- Raises and locates the hollow nose of a talking robot on its mounting plate.
- All sizes from the plate's top face, centreline and front edge; y runs rearward.
- Plate below: 78 × 78 mm, flat. Its M3 screws, with 5.6 mm heads, stand at x = ±34.5, y = 6 and 71, and must stay within a driver's reach.
- Nose above: flat underside at z = 7, with two blind holes 6.4 mm in diameter and 3 mm deep at x = 0, y = 18 and 62.
- Nostrils: 7 mm holes in that underside at x = ±6, y = -11, which must stay open.
- Behind: the valve body's face at y = 78.5.
- Load: the nose's weight, and the upward push of a closed-cell foam ring, 13 mm outside and 7 mm inside, which the nose squeezes from 3 to 2 mm on top of the valve body at x = -8.1, y = 88.
- One needed a year.

The load is next to nothing and only one is made, so the block is printed in resin with its pegs in one piece.

It is 7 mm high, as the nose's height sets. Its sides stand at x = ±26, which leaves 5.7 mm to the screw heads. The front edge is at y = 3, so the nostrils, which end at y = -7.5, have 10.5 mm of free space behind them. The front corners are cut back to x = ±19.

Two pegs locate the nose and keep it from turning while the adhesive sets. They are 6 mm at the root, taper by 0.4 mm a side, and are 2.5 mm high. The nose therefore seats on the flat face and not on the pegs' ends. The foam ring has 94 mm² and at about 0.05 N/mm² pushes the nose's rear up with some 5 N. That is little for the bond once it has set, but more than the nose's weight keeps down, so the nose is held down on the block until then.

The model, in build123d:

```python
"""Plinth."""

from build123d import *

SHEET = 1.5
LEAD_IN = 0.4
FOOT_H, BASE_T = 3, 2
BASE_TOP = FOOT_H + BASE_T
FRAME_H = 200
FRAME_TOP = BASE_TOP + FRAME_H
DECK_TOP = FRAME_TOP + SHEET
NOSE_PLATE_L = 78
NOSE_Z = 215
PLINTH = [(19, 3), (26, 14), (26, NOSE_PLATE_L)]
PEG_D, PEG_Y = 6, (18, 62)
LOW = (Align.CENTER, Align.CENTER, Align.MIN)

height = NOSE_Z - DECK_TOP - SHEET
with BuildPart() as plinth:
    with BuildSketch() as plan:
        Polygon(*PLINTH, *[(-x, y) for x, y in PLINTH[::-1]], align=None)
        fillet(plan.vertices(), 3)
    extrude(amount=height)
    with Locations(*[(0, y, height) for y in PEG_Y]):
        Cone(PEG_D / 2, PEG_D / 2 - LEAD_IN, 2.5, align=LOW)

result = plinth.part
```
